A small motor's front bearing is held on its shaft by a collar, which is also the shoulder that the customer's pinion is tightened against.

- The shaft is 3 mm in diameter, ground and hardened.
- The bearing's inner ring is 4.3 mm outside. Its front face is the datum, and nothing else on the bearing may be touched.
- The pinion's face lies 2.7 mm ahead of the datum.
- A fixed cap with a 4.8 mm bore surrounds the collar from 0 to 0.5 mm ahead of the datum.
- The collar turns at up to 5,000 rpm in dry indoor air and must stay put when the pinion is off.
- It is fitted from the shaft's tip, after the bearing.
- 5,000 are needed a year.

A set screw would need a thicker collar in the 2.2 mm ahead of the cap, and would push it off centre, so the collar is pressed on. Its outside is 4.3 mm, the same as the inner ring. It therefore bears on that ring alone and clears the cap by 0.25 mm all round.

The length is 2.7 mm, from bearing to pinion. Both faces are turned square, because one locates the bearing and the other the pinion. Edges are broken by 0.15 mm, which also starts the collar on the shaft.

Stainless 303 turns cleanly and needs no plating. The bore is reamed to 2.985 mm, an interference of 0.015 mm. Worked out elastically, that gives a hoop stress of about 700 MPa, beyond the steel's yield. The bore therefore gives a little, and the grip must be proved by a push-off test.

The model, in CadQuery:

```python
"""Collar. Locks the front bearing's inner ring, and is the shoulder for the host's pinion.

z = 0 at the pinion's face, and z points to the bearing, whose face (the datum) is at z = 2.7.
RECESS_END and COLLAR_AT are the places of the two faces, measured from the motor's front face, 0.2 mm ahead of the datum.
"""

import cadquery as cq

RECESS_END = 0.2
EDGE = 0.15
BEARING_BORE = 3
SHAFT_D = BEARING_BORE
COLLAR_AT = -2.5
COLLAR_D, COLLAR_PRESS = 4.3, 0.015

bore, length = SHAFT_D - COLLAR_PRESS, RECESS_END - COLLAR_AT

result = (
    cq.Workplane("XY")
    .circle(COLLAR_D / 2)
    .circle(bore / 2)
    .extrude(length)
    .edges("%CIRCLE")
    .chamfer(EDGE)
)
```
